It holds a twin glue cartridge while a plunger presses it against a nose plate. Datum: nose plate's rear face and the bed's surface; distances back, sideways, up, in mm. The bed stands upright, nose end down and leaning 30° sideways, so "up" and "above" mean out from the bed, towards the operator.

- Cartridge: two 29 mm barrels at ±14.5, axes 50 up, 125 long. At its rear a tab, 30 wide and 3 long, reaches 4 below the barrels. It is laid in from above, further back, slid forward, and must then lock.
- Bed threads: M5 at 9 and 52, ±36. Bed bolts at (31, ±18) and (106, 0) need a key from above.
- Nose plate: M6 ties at ±26.5, 28 up, pull 1,800 N each.
- Side plates at ±57: M4 at 26 and 146, 32 up.
- Press plate, 70 up: M4 at 22, ±39. A pad under it, 64.75 up, keeps the barrels in.
- A guide yoke stands at 160.
- Glue may spill. 60 a year.

The cartridge is laid in from above, so the cradle is an open trough, 58.6 mm wide for 58 mm of barrels. Its floor is 35.5 mm up, just under them. Towards the rear a channel lies 2 mm lower, for the tab to slide along. An opening follows, into which the tab is pressed 2 mm and locks behind a ledge, with 1.2 mm of end play. Its weight doesn't hold it there, as the bed stands upright: the press plate's pad does, with 0.25 mm of play over the barrels, which leaves 1.75 mm of catch. The same opening lets a key reach the rear bed bolt.

The ties' pull has to pass into bed and side plates, so I make one block of 6061-T6, 158 x 114 x 70 mm. The M6 threads are 15 mm deep. Four M5 screws go right down through the walls into the bed, and M4 threads in the flanks take the side plates.

It is milled from plate in two set-ups, with the edge holes in a jig. A pocket underneath saves weight and leaves 9.5 mm of floor, or 7.5 mm under the tab's channel.

The part in FreeCAD (millimetres):

```python
"""Cartridge cradle."""

import FreeCAD as App
import Part
from FreeCAD import Vector

UP = Vector(0, 0, 1)
RIGHT = Vector(1, 0, 0)
FRONT = Vector(0, -1, 0)
BACK = Vector(0, 1, 0)


def both(size):
    return (-size / 2, size / 2)


def grid(first, second):
    return [(a, b) for a in first for b in second]


PITCH = {3: 0.5, 4: 0.7, 5: 0.8, 6: 1, 8: 1.25, 16: 2}
TAP_DRILL = {3: 2.5, 4: 3.3, 5: 4.2, 6: 5, 8: 6.8, 16: 14}
CLEARANCE = {3: 3.4, 4: 4.5, 5: 5.5, 6: 6.6, 8: 9}
COUNTERBORE = {3: 6.2, 4: 7.8, 5: 9.5, 6: 11, 8: 14.5}
SLIM_W = 114
HEAD_H = 70
GLUE_H = 50
BARRELS = both(29)
NOSE_T = 14
CRADLE_END = -172
CRADLE_SIDE_HOLES = grid((-160, -40), [32])
HEAD_BOLTS = [(-45, -18), (-45, 18), (-120, 0), (-198, -48)]
CRADLE_SCREWS = grid((-23, -66), both(72))
NOSE_TIES = grid(both(53), [28])
PRESS_SCREWS = grid([-36], both(78))
BARREL_D = 29
BARREL_L = 125
CARTRIDGE_TAB, TAB_CATCH, TAB_PLAY = (30, 4, 3), 2, 1.2  # the cartridge's tab goes this far in behind a ledge of the cradle, with this end play


def on(way, level, pattern):
    """Places on the face that looks that way and lies at that level; the pattern gives the other two coordinates."""
    k = [abs(c) for c in way].index(1)
    return [(Vector(*p[:k], level, *p[k:]), way) for p in pattern]


def on_sides(width, pattern):
    return on(FRONT, -width / 2, pattern) + on(BACK, width / 2, pattern)


def block(x, y, z, radius=0):
    """A box over the spans x, y and z, with that radius on its upright edges."""
    box = Part.makeBox(abs(x[1] - x[0]), abs(y[1] - y[0]), abs(z[1] - z[0]), Vector(min(x), min(y), min(z)))
    if radius:
        upright = [e for e in box.Edges if abs(e.Vertexes[0].Z - e.Vertexes[1].Z) > 0.001]
        box = box.makeFillet(radius, upright)
    return box


def boss(d, places, height):
    return [Part.makeCylinder(d / 2, height, p, way) for p, way in places]


def drilled(d, places, depth=200, point=False):
    tools = [Part.makeCylinder(d / 2, depth, p, -way) for p, way in places]
    if point:
        tools += [Part.makeCone(d / 2, 0, 0.3 * d, p - way * depth, -way) for p, way in places]
    return tools


def tapped(m, places, depth):
    """Tapped so deep, with the tap drill three pitches deeper."""
    return drilled(m, places, depth) + drilled(TAP_DRILL[m], places, depth + 3 * PITCH[m], point=True)


def counterbored(m, places):
    """Holes for cap screws whose heads bear at these places."""
    return drilled(CLEARANCE[m], places) + boss(COUNTERBORE[m], places, 100)


def make_cartridge_cradle():
    """With the plunger drawn back and the press plate off, the cartridge is laid in just ahead of the plunger, tab towards the bed, and pushed forward against the nose plate. Then its rear is pressed in, so that its tab catches behind the ledge.
    To take it out, its rear is raised 2 mm and drawn back.
    x runs forward and is 0 at the nose plate's front face, so the nose plate's rear face, from which the brief measures, lies at x = -14."""
    span, tab = (CRADLE_END, -NOSE_T), both(CARTRIDGE_TAB[0] + 15)
    cradle = block(span, both(SLIM_W), (0, HEAD_H))
    cuts = [
        block(span, both(2 * BARRELS[1] + BARREL_D + 0.6), (GLUE_H - BARREL_D / 2, HEAD_H)),
        block((2 * CRADLE_END, -56), both(56), (0, 26), 10),  # lightening
        block((2 * CRADLE_END, -110), tab, (GLUE_H - BARREL_D / 2 - CARTRIDGE_TAB[1] + TAB_CATCH, GLUE_H), 7),  # the ledge
        block((-NOSE_T - BARREL_L - TAB_PLAY, -110), tab, (0, GLUE_H), 7),
    ]
    for side in (-1, 1):
        cuts.append(block(span, (side * 44, side * SLIM_W), (GLUE_H - 10, HEAD_H)))
    cuts += counterbored(5, on(UP, 60, CRADLE_SCREWS))
    cuts += drilled(COUNTERBORE[6], on(UP, HEAD_H, HEAD_BOLTS[:2]))  # the way of the head's bolts
    cuts += tapped(4, on(UP, HEAD_H, PRESS_SCREWS), 10)
    cuts += tapped(4, on_sides(SLIM_W, CRADLE_SIDE_HOLES), 8.5)
    cuts += tapped(6, on(RIGHT, -NOSE_T, NOSE_TIES), 15)
    for tool in cuts:
        cradle = cradle.cut(tool)
    return cradle.removeSplitter()


result = make_cartridge_cradle()
Part.show(result)
```
